Between a drone's granule hopper and its battery there is an open gap that needs a screen: it keeps the two apart, ties the sides of the battery's well together and still lets air reach the pack. The well is 182 mm wide and opens through the flat front face of a moulded tub. Measured from the tub's top edge on the centreline, that face has 3.4 mm holes at x = ±108 mm, 14 and 44 mm down, with room for nuts behind. The hopper's back is only 5 mm in front of the face and slides up and down past it. Fertiliser dust and washing water reach the screen; 3,000 a year.

Five millimetres is all the room there is, so the screen is a flat plate and nothing may stand out from it. I use 2 mm of 5052-H32, which leaves 3 mm for the passing hopper. The screws are countersunk M3; their sinks are 1.7 mm deep and just fit into the sheet.

The plate measures 232 x 66 mm and so overlaps the tub by 25 mm on each side of the well. Four screws, two a side, make it a tie across the opening. Nine slots of 40 x 7 mm let the air through, about 24 cm² in all.

Laser cutting needs no tool, and there are no bends; only the screw holes are drilled and countersunk afterwards. The corners are rounded to 4 mm. Tumbling takes off the sharp edges before the plate is anodised against the fertiliser.

The model, in OpenSCAD:

```openscad
// Divider.

$fn = 96;

eps = 0.01;

M3_CLEAR = 3.4;
M3_SINK = 6.8;
DIVIDER_SCREWS = [for (x = [-108, 108], z = [-14, -44]) [x, z]];
BRACKET_T = 2;

module rounded_rectangle(width, height, radius) {
    offset(r = radius)
        square([width - 2 * radius, height - 2 * radius], center = true);
}

module slot(length, width) {
    hull()
        for (side = [-1, 1])
            translate([side * (length - width) / 2, 0])
                circle(d = width);
}

module divider_blank() {
    linear_extrude(BRACKET_T)
        translate([0, -39])
            difference() {
                rounded_rectangle(232, 66, 4);
                for (x = [-60, 0, 60], y = [-17, 0, 17])
                    translate([x, y])
                        slot(40, 7);
            }
}

// 90 degree countersunk through hole, with its head at the top face
module screw_hole() {
    sink_depth = (M3_SINK - M3_CLEAR) / 2;
    rotate_extrude()
        polygon([
            [0, -eps],
            [M3_CLEAR / 2, -eps],
            [M3_CLEAR / 2, BRACKET_T - sink_depth],
            [M3_SINK / 2 + eps, BRACKET_T + eps],
            [0, BRACKET_T + eps]
        ]);
}

difference() {
    divider_blank();
    for (p = DIVIDER_SCREWS)
        translate(p)
            screw_hole();
}
```
